- Floor of a benchtop refrigerated bath: the machine stands on it, and it hangs from the cabinet when two people carry it.
- Datum: centre of its top face, x to the right, y to the rear, in mm.
- Cabinet: stands on it, 197.4 × 347.4 outside, with M4 threads at (±48, ±165) and (±89.6, 0).
- Bed plate: 180 × 341 × 2.66, lies flat on it. M4 threads at (±82, ±110); 10.7 openings at (±80, ±150).
- Compressor nuts: 11 across, hanging 4 below the bed plate at x = -31 and 39, y = -25 and 145.
- Rubber feet: 25 across, 20 high, at (±80, ±150), each held by an M5 screw from below.
- Load: 300 N when lifted; about 27 kg standing full.
- Splashes and condensation reach it.
- 1,500 a year.

The base has to give cabinet and bed plate one flat seat and pass 300 N to the cabinet's screws.

- **Material and process:** 1.52 mm DC01, laser-cut, folded on four sides and powder-coated black against splashes.
- **Folds:** the cabinet's walls rise at the outline, so the edges can only turn down. At 11 mm high they stiffen the floor and still end 10.5 mm above the bench.
- **Screws:** ten 4.8 mm holes give each M4 screw 0.4 mm of play all round. Six of them lead to the cabinet. If the two at the middle of the sides took everything, each would carry 150 N, or 150 / 8.78 mm² = 17 MPa.
- **Feet:** M5 clinch nuts, 8.7 mm across and 2 mm high, sit inside the bed plate's openings, so the plate still lies flat.
- **Compressor nuts:** 13 mm holes clear them by 1 mm all round. Without these holes the nuts would hold the bed plate off the base.

The part in OpenSCAD (millimetres):

```openscad
// Base.

$fn = 96;

SHEET = 1.21;
THICK = 1.52;
CLINCH_5_HOLE = 6.4;
CLINCH_6_BODY = 11;
WIDTH = 200;
DEPTH = 350;
CAB_W = WIDTH - 2.6;
CAB_D = DEPTH - 2.6;
BASE_H = 11;
FEET = [for (x = [-80, 80], y = [-150, 150]) [x, y]];
CAB_SCREWS = [for (y = [-165, 165], x = [-48, 48]) [x, y]];
STRUT_W = 15.875;
STRUT_X = CAB_W / 2 - SHEET - STRUT_W / 2;
STRUTS = [[STRUT_X, 0], [-STRUT_X, 0]];
BED_SCREWS = [for (x = [-82, 82], y = [-110, 110]) [x, y]];
COMP_X = 4;
COMP_Y = 60;
MOUNTS = [for (x = [-35, 35], y = [-85, 85]) [COMP_X + x, COMP_Y + y]];
eps = 0.01;

// A rectangle under y = 0 with its two upper corners rounded.
module outline(w, h, r) {
    hull() {
        for (s = [-1, 1])
            translate([s * (w / 2 - r), -r]) circle(r);
        translate([-w / 2, -h]) square([w, h - r]);
    }
}

// A sheet with two opposite edges folded down; wing lengthens the legs at both ends.
module channel(w, length, h, t, wing) {
    difference() {
        rotate([90, 0, 0])
            linear_extrude(height = length + 2 * wing, center = true)
                difference() {
                    outline(w, h, 2 * t);
                    translate([0, -t]) outline(w - 2 * t, h - t + eps, t);
                }
        // only the legs run on into the wings
        for (s = [0, 1])
            mirror([0, s, 0])
                translate([-w / 2 - eps, length / 2, -2 * t])
                    cube([w + 2 * eps, wing + eps, 2 * t + eps]);
    }
}

// A sheet under z = 0 with its four edges folded down.
module tray(w, d, h, t) {
    channel(w, d - 4 * t, h, t, wing = t - 0.2);
    rotate([0, 0, 90]) channel(d, w - 4 * t, h, t, wing = t - 0.2);
}

// Punches for round holes through the sheet.
module pierce(places, d, depth = 6) {
    for (p = places)
        translate(p) cylinder(d = d, h = 2 * depth, center = true);
}

difference() {
    tray(CAB_W, CAB_D, BASE_H, THICK);
    pierce(FEET, CLINCH_5_HOLE);
    pierce(MOUNTS, CLINCH_6_BODY + 2);  // clear of the bed plate's nuts
    pierce(concat(CAB_SCREWS, BED_SCREWS, STRUTS), 4.8);
}
```
